In each of the two water swivels of a fire monitor, this is the hollow shaft that turns and carries the water. It continues an aluminium pipe, 60.3 mm outside with a 2.8 mm wall, and from that joint as datum it passes a fixed cover with a 72.4 mm bore from 15 to 22.5 mm, a gear wheel with a 65.1 mm bore and a 6 mm keyway from 32 to 48 mm, and two 65 × 85 × 10 mm bearings from 48 to 68 mm, then enters a fixed 60 mm sealing bore from 76 to 92 mm. The wheel drives with up to 50 N m, recoil bends the shaft with 85 N m at the bearings, and a 16 bar test tries to push it out. Gritty water needs a 50 mm clear way. Build 80 a year.

At 16 bar the water pushes the shaft out with 1.6 × π × 30² = 4.5 kN, so it must be locked behind its bearings. A circlip groove 1.5 mm deep does this, and its flank sees 4,524 / 299 = 15 MPa.

I turn the spigot from 6061-T6 tube, which welds to the aluminium pipe. The diameters fall toward the tail, so every part slides on from there. A 72 mm collar carries a thin O-ring for the cover, and its shoulder at 32 mm locates the wheel. Then come 65 mm for wheel and bearings and 59.8 mm for the water seal, with a 3 mm O-ring.

The keyseat is 6 mm wide and 3.5 mm deep, which leaves 4 mm of wall. The 50 mm bore opens gently to the pipe's 54.7 mm at the weld. There is no step there to catch grit.

The model, in CadQuery:

```python
"""Spigot. Its joint with the pipe is on z = 0, and its tail points toward -z: 32 mm from the joint is z = -32."""

import math
import cadquery as cq

LEAD_IN = 0.5
TUBE_D = 60.3
TUBE_WALL = 2.8
WATER_D = 50
SEAL_BORE = 60
COVER_SEAL_Z = -19
WORM_Z = -38


def contour(profile):
    """The corners (radius, z) of a turned piece; a third number chamfers that corner."""
    corners = []
    for k, (r, z, *size) in enumerate(profile):
        for r1, z1, *_ in (profile[k - 1], profile[(k + 1) % len(profile)]) if size else ():
            share = size[0] / math.hypot(r1 - r, z1 - z)
            corners.append((r + (r1 - r) * share, z + (z1 - z) * share))
        corners += [] if size else [(r, z)]
    return corners


def ring_groove(r, z0, z1, depth=2.3):
    """The groove of an O-ring in a shaft of radius r; the usual depth takes a 3 mm cord."""
    return [(r, z0), (r - depth, z0), (r - depth, z1), (r, z1)]


def key_seat(d, width, depth, length, z):
    """A shaft's keyseat, on +x."""
    return cq.Workplane("YZ", origin=(d / 2 - depth, 0, z)).slot2D(length, width, 90).extrude(depth + 1)


SPIGOT_R = SEAL_BORE / 2 - 0.1
WHEEL_FACE = WORM_Z + 6
SPIGOT = [(WATER_D / 2, -90, LEAD_IN), (SPIGOT_R, -90, 1), *ring_groove(SPIGOT_R, -85, -81), (SPIGOT_R, -74), (32.5, -74, LEAD_IN), (32.5, -70.65), (31, -70.65), (31, -68), (32.5, -68), (32.5, WHEEL_FACE),
          (36, WHEEL_FACE), *ring_groove(36, COVER_SEAL_Z - 1, COVER_SEAL_Z + 1, 1), (36, -11), (TUBE_D / 2, -8), (TUBE_D / 2, 0), (TUBE_D / 2 - TUBE_WALL, 0), (WATER_D / 2, -12)]
SPIGOT_KEY = (14, -40)


result = (
    cq.Workplane("XZ")
    .polyline(contour(SPIGOT))
    .close()
    .revolve(360, (0, 0), (0, 1))
    .cut(key_seat(65, 6, 3.5, *SPIGOT_KEY))
)
```
